A boiler's water gauge stands upright beside its drum and is joined to it at top and bottom. One piece should serve for both joints.

- The drum lies level, 320 mm outside, with a 3 mm wall. Its two 13 mm holes are drilled radially, 45 degrees above and below level, on the gauge's side.
- The gauge has compression ends for 12.7 mm tube. They face the drum horizontally, 136.4 mm above and below its axis, and take in 14 mm of tube. The tube's end lies 184.5 mm out from the drum's axis.
- The nut and ferrule need straight, round tube behind them.
- Water and steam must pass freely, at 122 °C and up to 1.8 bar.
- 240 a year.

A straight horizontal pipe would meet the drum almost 60 degrees off square and need a long oval hole. So the pipe leaves the drum radially and turns once, through 45 degrees, to run level into the gauge. The joints mirror each other about the drum's axis, so the same piece turned over fits the other.

The gauge fixes the outside at 12.7 mm. A 1.2 mm wall leaves a 10.3 mm bore for water and steam, and the pressure is negligible on so small a tube.

The bend's radius is 26 mm, about twice the diameter, which the tube takes without flattening much. It leaves 37 mm of straight tube at the gauge: 14 mm inside the fitting and 23 mm behind it for the nut. At the drum 25 mm is straight, and its end lies flush with the drum's inner wall.

Stainless 304 tube is cut, bent and welded in.

The part in FreeCAD (millimetres):

```python
"""Glass pipe, from the drum to the water gauge.

The origin is the middle of its end at the drum's inner wall; z points
radially out of the drum, which is 45 degrees off level once fitted.
"""

import math

import FreeCAD as App
import Part
from FreeCAD import Vector

THIN_PIPE_D, THIN_PIPE_WALL, THIN_BEND = 12.7, 1.2, 26
GLASS_PATH = [(0, 0, 0), (0, 0, 36), (34, 0, 70)]
path = GLASS_PATH
radius = THIN_BEND
d = THIN_PIPE_D
wall = THIN_PIPE_WALL

(x0, _, z0), (x1, _, z1), (x2, _, z2) = path
bend = math.atan2(x2 - x1, z2 - z1)  # turn away from the drum's radius
setback = radius * math.tan(bend / 2)  # corner to tangent point
bend_z = z1 - setback

start = Vector(x0, 0, z0)
bend_start = Vector(x1, 0, bend_z)
bend_middle = Vector(
    x1 + radius * (1 - math.cos(bend / 2)),
    0,
    bend_z + radius * math.sin(bend / 2),
)
bend_end = Vector(
    x1 + radius * (1 - math.cos(bend)),
    0,
    bend_z + radius * math.sin(bend),
)
end = Vector(x2, 0, z2)

line = Part.Wire(
    [
        Part.LineSegment(start, bend_start).toShape(),
        Part.Arc(bend_start, bend_middle, bend_end).toShape(),
        Part.LineSegment(bend_end, end).toShape(),
    ]
)


def sweep_circle(r):
    """Solid rod of radius r along the line."""
    profile = Part.Wire([Part.makeCircle(r, start, Vector(0, 0, 1))])
    return line.makePipeShell([profile], True, False)


result = sweep_circle(d / 2).cut(sweep_circle(d / 2 - wall))
Part.show(result)
```
